Water that reaches the shaft end of a patrol vehicle's wheel can run along the keyway, past the shaft seal and into the hull, so each hub needs a cap over its outer face. That face is 32 mm across and flush with the rim; it has two M3 threads 24 mm apart across the centre, and an O-ring of 16 mm bore and 1.5 mm cord in an open recess 19 mm across and 1.2 mm deep. The shaft's end screw stays 1.5 mm below the face, and the rim bolts' heads begin 21.7 mm from the centre. Wheels get rain, grit and knocks; 800 caps a year, four to a vehicle.

Only the soft O-ring stands above the hub's face, so the cap can be a plain flat disc. It is laser-cut from 2 mm 5052 aluminium, which won't rust where grit wears the black anodising.

At 32 mm it covers the whole hub face and stays 5.7 mm clear of the rim bolts' heads. Pressed down flat, it squeezes the 1.5 mm O-ring into its 1.2 mm recess, by 20%.

The two 3.4 mm holes lie on the 24 mm pitch. Their inner edges end 0.8 mm outside the recess, so the screws stay out of the sealed space and need no seals of their own.

The part in CadQuery (millimetres):

```python
"""Hub cap."""

import cadquery as cq

CLEAR = {2: 2.4, 3: 3.4, 4: 4.5, 5: 5.5, 6: 6.6}  # clearance holes
HUB_SPIGOT = 32
CAP_PCD, PLATE_T = 24, 2

cap = (
    cq.Workplane("XY")
    .circle(HUB_SPIGOT / 2)
    .extrude(PLATE_T)
    .pushPoints([(0, CAP_PCD / 2), (0, -CAP_PCD / 2)])
    .circle(CLEAR[3] / 2)
    .cutThruAll()
)

result = cap
```
